This plate joins a delivery robot's head, 2.7 kg, to its body. Origin on the robot's axis at the plate's underside; x sideways, y rearward, z up, mm.

It rests on three posts with M5 threads at (−78.4, −90.9), (83.7, 86.0) and (−89.2, 80.3). The head leans 4° forward. Its four M4 inserts have their mouths at that tilt, the front and rear pairs in parallel planes 8.8 apart: at (±170, 84.8), z 6.5, and at (±170, −85.1), z 3.5. The head is moulded, so these points may lie 0.5 nearer to or farther from the axis, yet the head must stay centred.

Two brackets that steady the body shell hang underneath, M4 at x ±203.5, y −54 and −40. The door's drive turns below, up to z −5. The head leaves radius 221. Someone may push the head with 75 N, 90 above this plate. 2,000 a year.

The posts want a level plate and the head a tilted one. A flat 5 mm sheet with four bent ears gives both, without wedges. Aluminium 5052-H32 bends well. The sheet is laser cut and the ears are set on the brake.

A ring from radius 80 to 140 mm passes over the three posts. Arms 122 mm wide reach out to x ±210 for the shell brackets, where 5 mm of sheet holds M4 threads. Each ear is 22 mm wide and folds by 4 degrees at y ±63, up at the rear and down at the front. The plate stays above the door's drive.

The ears' holes are slots, 6 × 4.5 mm, that point at the axis. They give an M4 screw 1 mm each way radially and hold it sideways, so the head stays centred.

A 75 N push makes 6.8 N m, or 20 N an ear, and the head's weight adds 7. At the fold that is 27 × 22 / (22 × 5² / 6) = 6.5 MPa.

The part in build123d (millimetres):

```python
"""Head carrier. A ring with two arms, whose ears are bent to the head's tilt."""

from math import asin, atan2, cos, degrees, radians, sin
from build123d import *

DOOR_TRAVEL = 95
HEAD_TILT = 4
BRACKET_HOLES = (16, 30)
CARRIER_Z, CARRIER_T, CARRIER_R, CARRIER_ARMS, CARRIER_FOLD, CARRIER_EAR = 841, 5, (80, 140), (420, 122), 63, (170, 22)
EAR_SLOT = (6, 4.5)  # the slots point at the head's axis, so the cover stays centred however it shrinks
CLEAR = {3: 3.4, 4: 4.5, 5: 5.5, 6: 6.6}  # clearance holes; a hole of the nominal size is tapped
SECTOR_HALF = 36
POST_R = 120
SLEEVE_D = 20


def polar(r, angle):
    """A point at an angle from the front (-y), toward +x."""
    return r * sin(radians(angle)), -r * cos(radians(angle))


def corners(x, y, at=(0, 0)):
    return [(at[0] + i * x, at[1] + j * y) for j in (-1, 1) for i in (-1, 1)]


def pair(x, y):
    return [(-x, y), (x, y)]


STOP_ANGLE = SECTOR_HALF + degrees(asin(SLEEVE_D / 2 / POST_R))
HEAD_POSTS = [polar(POST_R, a) for a in (-STOP_ANGLE, DOOR_TRAVEL + STOP_ANGLE, 228)]
CHEEK_BRACKETS = [(x, y, CARRIER_Z, -1) for x, y in pair(203.5, -70)]  # they steady the top of the body shell on both sides of the door
EARS = [Pos(0, way * CARRIER_FOLD, CARRIER_T / 2) * Rot(HEAD_TILT, 0, 0) * Pos(x, way * CARRIER_EAR[1], CARRIER_T / 2) for x, way in corners(CARRIER_EAR[0], 1)]
CUT = Mode.SUBTRACT


def holes(d, at):
    with Locations(at):
        Circle(d / 2, mode=CUT)


def bracket_holes(brackets, z):
    return [(x, y - reach * (1 if y > 0 else -1)) for x, y, level, _ in brackets if level == z for reach in BRACKET_HOLES]


def folded(t, *middle):
    """The section of a bent sheet from its middle line; the inside radius is one thickness."""
    points = [Vector(p) for p in middle]
    ways = [(b - a).normalized() for a, b in zip(points, points[1:])]
    lefts = [Vector(-w.Y, w.X) for w in (ways[0], *ways, ways[-1])]
    mitres = [(a + b) * (t / 2 / (1 + a.dot(b))) for a, b in zip(lefts, lefts[1:])]
    with BuildSketch() as section:
        Polygon(*[p - m for p, m in zip(points, mitres)], *[p + m for p, m in zip(points, mitres)][::-1], align=None)
        for p, m, a, b in zip(points[1:], mitres[1:], ways, ways[1:]):
            inward = m if a.cross(b).Z > 0 else -m
            fillet(section.vertices().sort_by_distance(p + inward)[0], t)
            fillet(section.vertices().sort_by_distance(p - inward)[0], 2 * t)
    return section.sketch


t, (x, reach) = CARRIER_T, CARRIER_EAR
y, rise = CARRIER_FOLD + (reach + 9) * cos(radians(HEAD_TILT)), (reach + 9) * sin(radians(HEAD_TILT))
section = folded(t, (-y, t / 2 - rise), (-CARRIER_FOLD, t / 2), (CARRIER_FOLD, t / 2), (y, t / 2 + rise))
with BuildPart() as part:
    with BuildSketch() as outline:
        Circle(CARRIER_R[1])
        Rectangle(*CARRIER_ARMS)
        fillet(outline.vertices(), 6)
        Circle(CARRIER_R[0], mode=CUT)
        holes(CLEAR[5], HEAD_POSTS)
        holes(4, bracket_holes(CHEEK_BRACKETS, CARRIER_Z))
    extrude(amount=t)
    for side in (-x, x):
        extrude(Plane.YZ.offset(side) * section, 11, both=True)
    for ear in EARS:
        with BuildSketch(Plane(ear)):
            SlotOverall(*EAR_SLOT, rotation=degrees(atan2(ear.position.Y, ear.position.X)))
        extrude(amount=-t, mode=CUT)

result = part.part
```
